- The job: top of a pool robot's hull, and the handle by which it is lifted out. The pump draws from this hull, so seams must stay tight.
- Datum: mid-width, midway between axles, 2 mm above the floor; y rearward, z up.
- It rests on a lower shell along a side seam that climbs from z 190 at y −143 to z 235 at y 149. At the front the seam runs down two legs, one each side of the arch under the handle, to z 119 at y −157. Four screw posts end at x ±92, y −108, z 190 and x ±83, y 62, z 200. Each has a spigot 5.8 mm across that stands 1.5 mm higher, and takes a 4.2 mm screw with an 8 mm head.
- A filter with a 182 × 116 mm cover, centred on y −28, and side tabs out to x ±92.7 lifts out through it.
- The pump's guide, 66.4 mm across near its top at z 263.4, stands at y 77. An outlet cowl sits above it at z 265, held by four clips at x ±33.5, y 53 and 101.
- A lid covers the deck back to y 86, on a seat that rises from z 237 at y −135 to z 265 at y 50. Ahead of y −94 the lid dips between the shoulders, and its seat there drops to z 215 across x ±52.
- Hooks of the lid's bail reach through at x ±105 to 108.5, just ahead of y −23.5. Its spring catches reach through at x ±106.5 to 107.9, y −68 to −58, and their barbs stand 0.8 mm further out.
- Lifting load: 120 N at y −160.
- Sun and chlorine; 40,000 a year.

Sun decides the material: ASA keeps its colour and toughness outdoors. The shell is moulded with 2.5 mm walls and parted on the side seam, where the line is hidden.

The handle is a crossbar at the nose, with a hand hole 72 to 88 mm wide and 24 mm deep. Taken in full while the tail still rests on the ground, the 120 N acts 52 mm ahead of the front screws, so those two carry 120 × 222 / 170 = 157 N, or 78 N each. All four screws sit in sunk wells whose floors land on the posts.

From y −136 back and round the tail, a rebate inside the lower edge takes the lower shell's tongue, so the pump draws hardly any water through the seam there. Ahead of that, down the legs and round the handle, the faces only butt, 0.05 mm apart as drawn; there the seam seeps, and more so if they warp. That misses the need for tight seams: those faces must get a thin bead of neutral-cure silicone before the shells are screwed together.

The filter hatch is 190 × 121 mm, which leaves 2 to 4 mm round the cover. The round opening over the pump clears the guide by 1.6 mm, which a foam gasket under the deck closes. Slots in the deck pass the bail's hooks and catches, and leave an edge for them to grip.

CAD program (CadQuery, mm):

```python
"""Upper shell."""

import math
import cadquery as cq

SIDES = (1, -1)
FAR = 260  # beyond every piece
WALL = 2.5
GAP, SHUT = 0.35, 0.05  # seams between covers: the line that shows, and the faces that close behind it
DRAFT = math.tan(math.radians(1))
PUMP_Y = 77
GUIDE_R = 31
GUIDE_WALL, GUIDE_ROOM = 2.2, 1.6  # shell and cowl stay so far clear of the guide, all round and above
UPPER_ROWS = [
    (-180, 95, 184, 94, 229, 77, 233, 62, 226, 228),
    (-140, 113, 190, 111, 244, 80, 249, 66, 241, 242),
    (-100, 124, 197, 118, 254, 83, 260, 68, 251, 253),
    (-60, 130, 204, 121, 262, 84, 269, 68, 259, 261),
    (-20, 133, 210, 122, 268, 83, 275, 67, 265, 267),
    (20, 132, 217, 120, 271, 81, 278, 66, 269, 270),
    (60, 127, 223, 116, 272, 78, 279, 64, 270, 271),
    (100, 119, 230, 109, 272, 73, 278, 61, 269, 270),
    (140, 106, 235, 98, 268, 67, 273, 58, 265, 267),
    (180, 88, 238, 82, 261, 60, 265, 54, 258, 260),
]
END_ROWS = [
    (90, -175, -172, -161, 158, 167, 143),
    (130, -174, -171, -152, 157, 166, 142),
    (170, -173, -170, -141, 156, 165, 141),
    (210, -170, -166, -130, 154, 163, 139),
    (250, -160, -156, -119, 151, 157, 134),
    (290, -140, -136, -103, 137, 140, 120),
]
CHEEK_X, FLANK_X, PANEL_X, PILLAR_X, BROW_R = 66, 145, 58, 65, 5
SIDE_SEAM = [(-143, 190, 3), (-40, 203), (60, 225), (149, 235, 0), (FAR, 228, 0)]
LEG_FOOT = (-157, 119)
SEAT_Z, LID_END = 265, 86
LID_SEAM = [(-FAR, 232, 0), (-135, 237, 3), (-75, 253), (-20, 264), (50, SEAT_Z, 0), (150, SEAT_Z, 0)]
SILL_Z, HOOD_Z = 104, 121
LAP, LAP_Y = (1.1, 2.5), -136  # the lower shell's tongue: how far inside the skin, height; where it begins
ARCH = [(75, 103), (54, 168)]  # opening under the carrying handle: foot and head, x z
ARCH_BACK, ARCH_LIP = -124, 3.2
BAR_Z = 196
GRIP_HOLE = [(44, -152), (36, -128)]
TROUGH, TROUGH_BACK = [(52, 215), (74, 235)], -93  # where the lid dips between the shoulders, x z
HATCH = (95, -89, 32, 14)  # basket opening: half width, front, back, corner
POSTS = [(92, -108, HOOD_Z, 190), (83, 62, SILL_Z, 200)]  # screw posts between the shells: x, y, foot, head
COWL_PLAN = [(15, 41), (34, 46, 9), (47, 88), (32, 126, 7), (13, 128)]
COWL_CLIP_X, COWL_CLIP_Z, COWL_CLIPS, CLIP_HALF = 33.5, SEAT_Z - 14, (PUMP_Y - 24, PUMP_Y + 24), 3
BAIL_PIVOT = (-21, 267.2)
HOOK_X = (105, 108.5)
CATCH_ENDS = [(-68, 252.8), (-58, 254.7)]  # the spring finger that keeps the bail folded: y, and z of the lid's seat there
CATCH_X = (106.5, 107.9)
CATCH_Z = (246.5, 263.4)


def both(half):
    """The right half of an outline, and its mirror image."""
    return [*half, *[(-p[0], *p[1:]) for p in reversed(half) if p[0]]]


def inset(points, by):
    """An outline moved inward, with mitred corners."""
    flat = [cq.Vector(*p[:2]) for p in points]
    hand = math.copysign(1, sum(a.cross(b).z for a, b in zip(flat, flat[1:] + flat[:1])))
    moved = []
    for k, p in enumerate(points):
        a, b = (cq.Vector(0, 0, hand).cross(d.normalized()) for d in (flat[k] - flat[k - 1], flat[(k + 1) % len(flat)] - flat[k]))
        q = flat[k] + (a + b) * (by / (1 + a.dot(b)))
        moved.append((q.x, q.y, *p[2:]))
    return moved


def raised(line, by):
    return [(p[0], p[1] + by, *p[2:]) for p in line]


def outline(points, plane):
    """A closed wire. Among corners (u, v, blend), eased over that length, a point (u, v) pulls the run between two of them into a curve."""
    if all(len(p) == 2 for p in points):
        points = [(*p, 0) for p in points]
    at = [cq.Vector(*p[:2]) for p in points]
    count, corners = len(at), [k for k, p in enumerate(points) if len(p) == 3]

    def eased(k, way):
        q = at[k] + (at[(k + way) % count] - at[k]).normalized() * points[k][2]
        return q.x, q.y

    wire = plane.moveTo(*eased(corners[0], 1))
    for k, j in zip(corners, corners[1:] + corners[:1]):
        pulls = [points[i % count][:2] for i in range(k + 1, j if j > k else j + count)]
        if pulls:
            wire = wire.bezier([*pulls, eased(j, -1)], includeCurrent=True)
        else:
            wire = wire.lineTo(*eased(j, -1))
        if points[j][2]:
            wire = wire.bezier([points[j][:2], eased(j, 1)], includeCurrent=True)
    return wire.wire()


def at_x(x):
    return cq.Workplane("YZ", origin=(x, 0, 0))


def at_y(y):
    return cq.Workplane("XZ", origin=(0, y, 0))


def at_z(z):
    return cq.Workplane("XY", origin=(0, 0, z))


def loft(sections, ruled=False):
    return cq.Workplane(obj=cq.Solid.makeLoft([s.val() for s in sections], ruled))


def across(points):
    """A side view (y, z) extruded along x."""
    return outline(points, at_x(-FAR)).extrude(2 * FAR)


def along(points, y0, y1):
    """A front view (x, z) extruded along y."""
    return outline(points, at_y(y0)).extrude(y0 - y1)


def upright(points, z0, z1, draft):
    """A plan (x, y) drawn up from z0 to z1; with draft it narrows on the way."""
    return loft([outline(points, at_z(z0)), outline(inset(points, draft * abs(z1 - z0)), at_z(z1))], True)


def block(x0, x1, y0, y1, z0, z1):
    return cq.Workplane("XY", origin=(x0, y0, z0)).box(x1 - x0, y1 - y0, z1 - z0, centered=False)


def rib(x0, x1, y0, y1, z0, z1):
    """A drafted block that narrows from z0 to z1."""
    return upright([(x0, y0), (x1, y0), (x1, y1), (x0, y1)], z0, z1, DRAFT)


def tub(size, z0, z1):
    """A round-cornered box (half width, front, back, corner) from z0 to z1."""
    half, y0, y1, corner = size
    return block(-half, half, y0, y1, z0, z1).edges("|Z").fillet(corner)


def peg(x, y, r, z0, z1, draft=0.0):
    """A round pin or hole from z0 to z1; with draft it narrows on the way."""
    profile = [(0, z0), (r, z0), (r - draft * abs(z1 - z0), z1), (0, z1)]
    return cq.Workplane("XZ", origin=(x, y, 0)).polyline(profile).close().revolve(360, (0, 0, 0), (0, 1, 0))


def pair(shape):
    return shape.mirror("YZ", union=True)


def upper_section(row, depth):
    y, seam_x, seam_z, edge_x, edge_z, ridge_x, ridge_z, valley_x, valley_z, deck_z = row
    half = [(seam_x + 1.8, 80, 0), (seam_x + 0.4, seam_z - 14, 0), (seam_x - 0.2, seam_z + 22), (edge_x, edge_z, 5),
            ((edge_x + ridge_x) / 2, (edge_z + ridge_z) / 2 + 2.5), (ridge_x, ridge_z, 2), (valley_x, valley_z, 2), (0, 2 * deck_z - valley_z)]
    return outline(inset(both(half), depth), at_y(y))


def skin(depth):
    """The body above the side seam, with its front legs: shell and lid are cut from it."""
    plans = []
    for z, nose, cheek, flank, panel, pillar, tail in END_ROWS:
        half = [(0, 2 * nose - cheek), (CHEEK_X, cheek, 18), (FLANK_X, flank + (flank - cheek) / 7, 0), (FLANK_X, tail - 3, 0),
                (PILLAR_X, pillar, 2), (PANEL_X, panel - 1, 2), (0, panel + 3)]
        plans.append(outline(inset(both(half), depth), at_z(z)))
    flanks, ends = loft([upper_section(row, depth) for row in UPPER_ROWS]), loft(plans)
    shells = [s.shells().val() for s in (flanks, ends)]

    def on_brow(edge):
        middle = edge.positionAt(0.5)
        if middle.y >= 0 or middle.z <= SILL_Z:
            return False
        vertex = cq.Vertex.makeVertex(*middle.toTuple())
        return all(s.distance(vertex) < 0.01 for s in shells)

    body = flanks.intersect(ends).edges().filter(on_brow).fillet(BROW_R - depth)
    facets = [outline(both([(x + 1.2 * depth, 180), (x + 1.2 * depth + 55, 290)]), at_y(y)) for y, x in ((-190, 59), (-95, 21))]
    steps = [(-184, BAR_Z + 2, 0), (-126, BAR_Z - 5, 1), (-124, 227, 2), (-110, 242, 2), (-108, 286, 0), (-184, 286, 0)]
    scoop = loft(facets, True).intersect(across(inset(steps, -depth)))
    return body.cut(scoop)


def above_seat(lift):
    return across([*raised(LID_SEAM, lift), (150, 320, 0), (-FAR, 320, 0)])


def lid_space(lift):
    """All that lies above the lid's seat, which is raised by lift."""
    (x0, z0), (x1, z1) = TROUGH
    trough = both([(x0, z0), (x1 + 5, z1 + 5 * (z1 - z0) / (x1 - x0)), (x1 + 6, 262)])
    ramp = across([(-FAR, 200), (TROUGH_BACK - 3 - lift, 200), (TROUGH_BACK - lift, 270), (-FAR, 270)])
    return above_seat(lift).union(along(inset(trough, lift), 1 - FAR, 0).intersect(ramp))


def arch_outline():
    (x0, z0), (x1, z1) = ARCH
    return both([(x0 + (x0 - x1) * 0.4, z0 - (z1 - z0) * 0.4, 0), (x1, z1, 3)])


def above_side_seam(lift):
    return across(inset([(-FAR, LEG_FOOT[1] - 25, 0), (*LEG_FOOT, 2), *SIDE_SEAM, (FAR, 340, 0), (-FAR, 340, 0)], lift))


def upper_space(lift):
    """All that lies on the upper shell's side of its seam with the lower shell, moved into it by lift."""
    handle = block(-CHEEK_X, CHEEK_X, -160, ARCH_BACK + 8, ARCH[1][1] + ARCH_LIP + lift, 230)
    arch = along(inset(arch_outline(), -ARCH_LIP - lift), -FAR - 5, ARCH_BACK)
    return above_side_seam(lift).cut(arch).union(handle)


def seam_band(low, high, front):
    """A strip along the side seam and round the tail, from so far above it to so far above it."""
    band = above_side_seam(low).cut(above_side_seam(high))
    return band.intersect(block(-150, 150, front, 180, 100, 260)).cut(block(-101, 101, -FAR, 120, 0, 300))


def lap(inside, play):
    """The room of the tongue that covers that seam from LAP_Y back, so that the pump draws hardly any water there."""
    return seam_band(-0.5 - play, LAP[1] + play, LAP_Y - play).intersect(inside)


def grip_hole(depth):
    return upright(inset(both([(*p, 3) for p in GRIP_HOLE]), -depth), BAR_Z + 2, ARCH[1][1] - 6, DRAFT)


def behind_lid(by):
    return across([(LID_END + by, 250), (LID_END + by + 2, 330), (FAR, 330), (FAR, 250)])


def well(x, y, head, depth=0.0):
    """The sunk seat of a screw that draws the upper shell onto a post."""
    return peg(x, y, 5.2 + depth, head + WALL - depth, SEAT_Z + 3, -DRAFT)


def upper_form(depth):
    """The upper shell as a solid, with the seats of lid and cowl, the hand hole and the screw wells."""
    lid_seat = lid_space(-depth).cut(behind_lid(depth))
    cowl_seat = upright(inset(both(COWL_PLAN), -GAP - depth), SEAT_Z - depth, 300, -DRAFT)
    form = skin(depth).cut(lid_seat).cut(cowl_seat).cut(grip_hole(depth))
    for x, y, _, head in POSTS:
        for s in SIDES:
            form = form.cut(well(s * x, y, head, depth))
    return form


def catch_slots(beside):
    """The way of the bail's spring fingers through lid and shell."""
    (y0, _), (y1, _) = CATCH_ENDS
    return pair(block(CATCH_X[0] - 1.6, CATCH_X[1] + beside, y0 - 6, y1 + 1, CATCH_Z[0], CATCH_Z[1] - 5))


lap_skin = skin(LAP[0])
shell = (
    upper_form(0)
    .cut(upper_form(WALL))
    .intersect(upper_space(SHUT))
    .cut(seam_band(-1, GAP, -FAR).cut(skin(LAP[0] + 2 * SHUT)))
    .cut(lid_space(SHUT - GAP).cut(behind_lid(GAP)).cut(lap_skin))
    .cut(lap(lap_skin, SHUT))
)
for x, y, _, head in POSTS:
    for s in SIDES:
        sleeve = well(s * x, y, head, WALL).cut(well(s * x, y, head))
        shell = shell.union(sleeve.intersect(block(-FAR, FAR, -FAR, FAR, 0, 235)))
shell = shell.cut(tub(HATCH, 235, 280))
for y in COWL_CLIPS:
    shell = shell.union(pair(rib(COWL_CLIP_X + 0.25, COWL_CLIP_X + 2.4, y - CLIP_HALF - 0.5, y + CLIP_HALF + 0.5, SEAT_Z - 1, COWL_CLIP_Z)))
guide_opening = (
    at_z(SEAT_Z - WALL - 1)
    .pushPoints([(0, PUMP_Y)])
    .circle(GUIDE_R + GUIDE_WALL + GUIDE_ROOM)
    .pushPoints([(s * (COWL_CLIP_X - 1.3), y) for s in SIDES for y in COWL_CLIPS])
    .rect(3, 2 * CLIP_HALF + 0.6)
    .extrude(WALL + 2)
)
shell = shell.cut(guide_opening)
y, z = BAIL_PIVOT
shell = shell.cut(pair(block(HOOK_X[0] - 0.8, HOOK_X[1] + 0.8, y - 17, y - 2.5, z - 15, z)))
shell = shell.cut(catch_slots(0.2))
for x, y, _, head in POSTS:
    for s in SIDES:
        shell = shell.cut(peg(s * x, y, 3.1, head - 1, head + WALL + 1))

result = shell
```
